- Takes torque from three planets and delivers it to the machine. Datum z = 0: planets' mid-plane; output is +z.
- Machine: 25 h7 end, z = 46 to 96, M10 centre thread. 228 Nm, 3,780 N sideways at z = 71, 1,890 N axially.
- Bearings: 35 x 17 bore and width, z = 24 to 41; 40 x 15, z = −37.5 to −22.5, with a 4 mm spacer ahead. Retaining rings outside both.
- Planets: 38 mm over teeth, 18 mm wide, on a 30 mm radius, with 1 mm washers and 0.2 mm end play. Pins 14 x 36, ground as raceways, pushed in from the rear.
- Sun: 26 mm over teeth, enters from the rear to z = 10; its hub, up to 30 mm across, reaches z = −33.
- Fixed parts: 94 mm ring teeth, 90 mm bore ahead to z = 21, plate face at z = −20.
- 400 a year.

Shaft and planet carrier are one piece of 42CrMo4, so no joint lies between pins and output. It is turned, its windows are milled, and both journals are ground in one holding; 2 mm reliefs let the wheel run out. At the 25 mm root, 228 Nm gives 74 MPa in shear.

Two cheeks, 8.4 and 9.4 mm thick, hold each pin at both ends. The 85 mm carrier clears the ring teeth by 4.5 mm a side. Windows 46 mm wide pass the planets and leave three solid posts.

The rear pin bores are 14 mm, so the ground raceways pass through unscraped. Only the front bores are tight, by 0.025 mm. They end at a stop with an 8 mm hole for knocking the pin out.

The rear end is hollow: 32 mm round the hub, then a cone down to 27 mm, which guides the sun into mesh with 0.5 mm a side.

The part in FreeCAD (millimetres):

```python
"""Output shaft. Here z = 0 is its rear end; the brief's datum, the planets' mid-plane, lies at z = 44. Output is +z in both."""

import math

import FreeCAD as App
import Part
from FreeCAD import Vector

FRONT_D, FRONT_W = 35, 17  # 6207
REAR_D, REAR_W = 40, 15  # 6008
CLIPS = {  # DIN 471 and 472, by seat: groove diameter, groove width, thickness, back, lug, eye
    30: (28.6, 1.6, 1.5, 3.5, 5, 2),
    35: (33, 1.6, 1.5, 3.9, 5.6, 2.5),
    40: (37.5, 1.85, 1.75, 4.4, 6, 2.5),
    55: (58, 2.15, 2, 5, 6.8, 2.5),
}
SHIM_T = 0.5
M6, M8, M10 = 6, 8, 10
CORE = {M6: 5, M8: 6.8, M10: 8.5}  # tap drills
K5 = 0.01
PRESS = 0.025
SHAFT_H7 = -0.01
EDGE, LEAD_IN = 0.5, 1
RELIEF_W, RELIEF = 2, 0.6  # wheel run-out at ground shoulders
MODULE = 1
SUN_TEETH, PLANET_TEETH, PLANETS = 24, 36, 3
ORBIT = MODULE * (SUN_TEETH + PLANET_TEETH) / 2
PLANET_W = 18
GEAR_W = 20
PIN_D = 14
PIN_L = 36
PIN_SUNK = 0.2
KNOCK_OUT_D = 8
WASHER_T = 1
END_PLAY = 0.2
RING_H = 30
HOUSING_H = 59
PILOT_H = 24
HOUSING_TOP = HOUSING_H + PILOT_H
FRONT_SEAT_DEPTH = 20
FRONT_SEAT_AT = HOUSING_TOP - FRONT_SEAT_DEPTH
RING_DEPTH = 49
ADAPTER_H = 57
REAR_LIP_T = 2
PLATE_H = REAR_W + SHIM_T + REAR_LIP_T
FRONT_Z = ADAPTER_H + FRONT_SEAT_AT
RING_Z = ADAPTER_H + RING_DEPTH - RING_H
MESH_Z = RING_Z + RING_H - GEAR_W / 2
REAR_Z = RING_Z - PLATE_H
SHAFT_D, SHAFT_L, SHAFT_FILLET, COLLAR_H = 25, 50, 1, 5  # 25 h7
CENTRE_D, CENTRE_THREAD, CENTRE_DRILL = 16, 22, 30  # after DIN 332 D M10, with one plain cone
TAIL_L, SPACER_OD, FRONT_SHOULDER_D = 6.5, 49, 43
CARRIER_D, CARRIER_BELOW, CARRIER_ABOVE, WINDOW_W, WINDOW_R = 85, 18.5, 19.5, 46, 6.5
HUB_ROOM_D, HUB_ROOM_L, FUNNEL_L, SUN_GUIDE_D, SUN_ROOM_L = 32, 12, 5, 27, 56
WINDOW_H = PLANET_W + 2 * WASHER_T + END_PLAY
SHAFT_Z = REAR_Z - TAIL_L
CARRIER_AT, FRONT_SHOULDER = MESH_Z - SHAFT_Z, FRONT_Z - SHAFT_Z
REAR_CHEEK, FRONT_CHEEK = CARRIER_AT - CARRIER_BELOW, CARRIER_AT + CARRIER_ABOVE
PIN_FLOOR, PIN_DRILL, UNREAMED = REAR_CHEEK + PIN_SUNK + PIN_L, PIN_D - 0.25, 0.5
REAR_GROOVE_AT = TAIL_L - CLIPS[REAR_D][2]  # each circlip lies against its groove's working flank
FRONT_GROOVE_AT = FRONT_SHOULDER + FRONT_W + CLIPS[FRONT_D][2] - CLIPS[FRONT_D][1]
COLLAR_TOP = FRONT_SHOULDER + FRONT_W + COLLAR_H
SHAFT_TIP = COLLAR_TOP + SHAFT_L


def cylinder(d, start, end, x=0):
    return Part.makeCylinder(d / 2, end - start, Vector(x, 0, start))


def groove(root_d, outer_d, start, width):
    return cylinder(outer_d, start, start + width).cut(cylinder(root_d, start, start + width))


def cone(start_d, end_d, start, length, x=0):
    return Part.makeCone(start_d / 2, end_d / 2, length, Vector(x, 0, start))


def rims(part, *places):
    """The round edges at each (diameter, height)."""
    return [e for e in part.Edges if isinstance(e.Curve, Part.Circle)
            and any(abs(2 * e.Curve.Radius - d) < 0.1 and abs(e.Curve.Center.z - z) < 0.01 for d, z in places)]


rear_d, rear_w = CLIPS[REAR_D][:2]
front_d, front_w = CLIPS[FRONT_D][:2]
shaft = cylinder(REAR_D + K5, 0, REAR_CHEEK).multiFuse([  # shaft seat 6008
    cylinder(CARRIER_D, REAR_CHEEK, FRONT_CHEEK),
    cylinder(FRONT_SHOULDER_D, FRONT_CHEEK, FRONT_SHOULDER),
    cylinder(FRONT_D + K5, FRONT_SHOULDER, COLLAR_TOP),  # shaft seat 6207
    cylinder(SHAFT_D + SHAFT_H7, COLLAR_TOP, SHAFT_TIP),
]).removeSplitter()
shaft = shaft.makeFillet(SHAFT_FILLET, rims(shaft, (SHAFT_D, COLLAR_TOP), (FRONT_SHOULDER_D, FRONT_CHEEK)))
shaft = shaft.makeChamfer(LEAD_IN, rims(shaft, (SHAFT_D, SHAFT_TIP)))
shaft = shaft.makeChamfer(EDGE, rims(
    shaft, (REAR_D, 0), (FRONT_D, COLLAR_TOP), (CARRIER_D, REAR_CHEEK), (CARRIER_D, FRONT_CHEEK)))

for tool in (
    groove(rear_d, SPACER_OD, REAR_GROOVE_AT, rear_w),
    groove(front_d, FRONT_SHOULDER_D, FRONT_GROOVE_AT, front_w),
    groove(REAR_D - RELIEF, SPACER_OD, REAR_CHEEK - RELIEF_W, RELIEF_W),
    groove(FRONT_D - RELIEF, FRONT_SHOULDER_D, FRONT_SHOULDER, RELIEF_W),
    cylinder(HUB_ROOM_D, 0, HUB_ROOM_L),
    cone(HUB_ROOM_D, SUN_GUIDE_D, HUB_ROOM_L, FUNNEL_L),
    cylinder(SUN_GUIDE_D, 0, SUN_ROOM_L),  # leads the sun into mesh
):
    shaft = shaft.cut(tool)

window = Part.makeBox(CARRIER_D, WINDOW_W, WINDOW_H, Vector(0, -WINDOW_W / 2, CARRIER_AT - WINDOW_H / 2))
window = window.makeFillet(WINDOW_R, [e for e in window.Edges if e.BoundBox.XLength > CARRIER_D / 2])
pin_hole = [
    cone(PIN_D + 2 * EDGE, PIN_D, REAR_CHEEK, EDGE, ORBIT),
    # the raceway is pushed through this cheek; only the far one is tight
    cylinder(PIN_D, REAR_CHEEK, CARRIER_AT, ORBIT),
    cylinder(PIN_D - PRESS, CARRIER_AT, PIN_FLOOR - UNREAMED, ORBIT),
    cylinder(PIN_DRILL, CARRIER_AT, PIN_FLOOR, ORBIT),
    cylinder(KNOCK_OUT_D, CARRIER_AT, FRONT_CHEEK, ORBIT),
]
for tool in [window] + pin_hole:
    for planet in range(PLANETS):
        shaft = shaft.cut(tool.rotated(Vector(0, 0, 0), Vector(0, 0, 1), 360 / PLANETS * planet))

sink = CENTRE_D / 2 / math.tan(math.radians(60 / 2))
shaft = shaft.cut(cylinder(M10, SHAFT_TIP - CENTRE_THREAD, SHAFT_TIP))
shaft = shaft.cut(cylinder(CORE[M10], SHAFT_TIP - CENTRE_DRILL, SHAFT_TIP))
shaft = shaft.cut(cone(0, CENTRE_D, SHAFT_TIP - sink, sink))

result = shaft.removeSplitter()
Part.show(result)
```
